A tractor's hitch is raised by two pairs of arms on a cross shaft. This is one arm; each pair is joined by a hub.

Datum: shaft axis, arms lowered; y forward, z up.
- The 45 mm shaft passes through. The hub, 60 mm outside and 51 mm long, lies between the two arms of a pair.
- A lift rod hangs between the arms on a 22 mm pin at (−221, −182).
- On the right pair only, a ram pushes a 22 mm pin at (−117, −60).
- Worst case, ram stalled and all load on one side: the rod pulls the pair down with 38 kN in this position and 66 kN at the bottom of the swing, and the ram pushes each right arm with 27 kN.
- The rod leans 13.6° outward from a joint 104 mm below its pin, so it also pulls the pair outward: with 9 kN in this position and 16 kN at the bottom of the swing.
- The arms swing from 13° below this position to 64° above.
- Outdoors.
- 100 a year.

The ram's push and the rod's downward pull lie in the arm's own plane, and for them it is a flat plate: 30 mm S355, flame-cut and welded to the hub.

The outline follows the bending moment. It is about 107 mm deep beside the hub and narrows toward the rod's pin. Beside the hub an even share of the downward pull gives about 19 kN × 151 mm / 57,200 mm³ = 50 MPa, far below the 345 of plate that thick. At the bottom of the swing the share of 33 kN has little more than half that lever, so it bends the arm no harder. Round the shaft the plate reaches at least 52 mm from the axis. That is 12 mm beyond a hub 80 mm outside, which leaves a ledge for the weld. At the tip at least 15 mm of steel surrounds the pin's hole.

The rod's lean sets the thickness. A plate 10 mm thick and 77 mm deep would bear an even share of the downward pull, but sideways it has only 77 × 10² / 6 = 1,280 mm³. Half of the 16 kN outward pull would give 8 kN × 234 mm / 1,280 mm³ = 1,460 MPa, four times what the steel bears. The lean would also put nine tenths of the downward pull on the inner of two such arms: 35 kN in this position, or 540 MPa. The 30 mm plate has 16,050 mm³ sideways. Even if one arm took both pulls alone at the bottom of the swing, they would bend it to 16 kN × 232 mm / 16,050 mm³ + 66 kN × 80 mm / 57,200 mm³ = 231 + 92 = 323 MPa, below 345.

The gap in a pair stays 51 mm, so each pair grows by 20 mm on both sides. The designers of the neighbouring pieces are asked for pins 40 mm longer, a shaft 20 mm longer at each end, and bearings 20 mm shorter beside the arms. That leaves each bearing 34 mm for its 30 mm bush, where a 40 mm plate would leave only 24. The shaft must also bear 20 mm more overhang at each end, and the hoses beside the right pair must run 20 mm further in, clear of the ram pin's clip.

The lean sets the hub's weld too. Round a 60 mm hub, a fillet on a 5 mm ledge would be 3.5 mm thick in the throat, and on one arm the outward pull alone would load it to 16 kN × 286 mm / 9,900 mm³ = 460 MPa, where a weld bears about 250. So the hub's designer is asked for 80 mm outside instead of 60. With that hub and a throat of 8 mm it is 16 kN × 286 mm / 40,200 mm³ = 114 MPa, or about 165 with the downward pull. Such a fillet takes 11.3 mm of the 12 mm ledge.

Both pin holes are in every arm, although only the right pair has a ram. One profile then serves all four places. They are reamed in line after welding, so the pins fit both plates of a pair. The shaft's hole is 45.3 mm, a clearance, because the hub takes the torque.

The part in OpenSCAD (millimetres):

```openscad
// Lift arm.
// About the shaft's axis, arms lowered; x is forward and y is up (the brief's y and z).

$fn = 96;

SHAFT_D = 45;
ARM_T = 30;  // the rod's outward pull bends the arm sideways
CUT_PLAY = 0.3;
HITCH_PIN_D = 22;
ARM_TIP = [-221, -182];
ARM_RAM_PIN = [-117, -60];

function unit(v) = v / norm(v);

// Points of the arc of radius r that rounds corner p between its neighbours a and b.
function rounded(a, p, b, r) =
    let (
        u = unit(a - p),
        v = unit(b - p),
        half = acos(u * v) / 2,
        centre = p + unit(u + v) * r / sin(half),
        first = p + u * r / tan(half) - centre,
        start = atan2(first[1], first[0]),
        sweep = -sign(cross(u, v)) * (180 - 2 * half),
        steps = ceil($fn * abs(sweep) / 360)
    )
    [for (i = [0 : steps])
        let (angle = start + sweep * i / steps)
        centre + r * [cos(angle), sin(angle)]];

// A face through corners [x, y, radius].
module outline(corners) {
    n = len(corners);
    xy = [for (c = corners) [c[0], c[1]]];
    polygon([
        for (i = [0 : n - 1])
            each rounded(xy[(i + n - 1) % n], xy[i], xy[(i + 1) % n], corners[i][2])
    ]);
}

// Round holes at the given spots.
module holes(d, spots) {
    for (spot = spots)
        translate(spot) circle(d = d);
}

module lift_arm() {
    linear_extrude(height = ARM_T)
        difference() {
            outline([
                [29, 71, 50],
                [-235, -45, 35],
                [-250, -210, 24],
                [-197, -210, 24],
                [-175, -120, 30],
                [70, -37, 50]
            ]);  // leaves a ledge of 12 round a hub of 80
            holes(SHAFT_D + CUT_PLAY, [[0, 0]]);
            holes(HITCH_PIN_D, [ARM_TIP, ARM_RAM_PIN]);
        }
}

lift_arm();
```
